A 185 kg switch hangs from a pole's cross-arm by a welded bridge over its lid. We need the upright that joins the rear of this bridge to the tank, one per switch, 2,000 a year. Take the middle of the line between the tank's two rear bosses as datum. The bosses take M12 bolts at 57 mm left and right, and their flat faces are 20 mm across. The bridge's two steel angles run fore and aft. Their level flanges cover 55 to 105 mm from the centre on each side, with the underside 95 mm above the datum. The upright is welded to these. Its share of the weight is about 650 N, straight down. It hangs outdoors for decades, and the bridge is protected as one piece after welding.

Strength hardly matters here. Each side carries about 325 N, and beside its bolt hole it has (42 − 13.5) × 5 = 142 mm² of steel, so the stress is about 2 MPa. The 5 mm plate is there for stiffness in handling and for sound welds. S235 welds and galvanises well.

The leg is a flat, laser-cut arch. Two uprights, each 42 mm wide, stand over the bosses, and a 24 mm band joins them at the top. The middle carries nothing, so cutting it away saves about 0.3 kg; its inner corners have a 12 mm radius.

The top edge lies 95 mm above the bolts, directly under the flanges. At 168 mm overall width it gives 29 mm of weld under each angle. The 13.5 mm holes leave 1.5 mm for M12 bolts, which takes up weld distortion and zinc. The plate ends 16 mm below the bolt line.

CAD program (OpenSCAD, mm):

```openscad
// Rear hanger leg, drawn lying flat: y points up on the switch, z runs through the plate,
// and the origin is midway between the bolt holes.

$fn = 96;

SIDES = [-1, 1];
HANGER_TOP = 518;
ANGLE_T = 4;
HANGER_BOLT_X = 57;
HANGER_BOLT_Z = 419;
LEG_T = 5;
LEG_BELOW = 16;

top = HANGER_TOP - ANGLE_T - HANGER_BOLT_Z;
x = 84;
gap = 42;
bar = 24;
foot_r = 3;
inner_r = 12;
bolt_d = 13.5;

module foot() {
    offset(r = foot_r) offset(delta = -foot_r)
        translate([gap, -LEG_BELOW])
            square([x - gap, top + LEG_BELOW]);
}

module outline() {
    // round the two inner corners under the bar
    offset(r = -inner_r) offset(delta = inner_r)
        union() {
            translate([-x, top - bar])
                square([2 * x, bar]);
            foot();
            mirror([1, 0]) foot();
        }
}

linear_extrude(LEG_T)
    difference() {
        outline();
        for (s = SIDES)
            translate([s * HANGER_BOLT_X, 0])
                circle(d = bolt_d);
    }
```
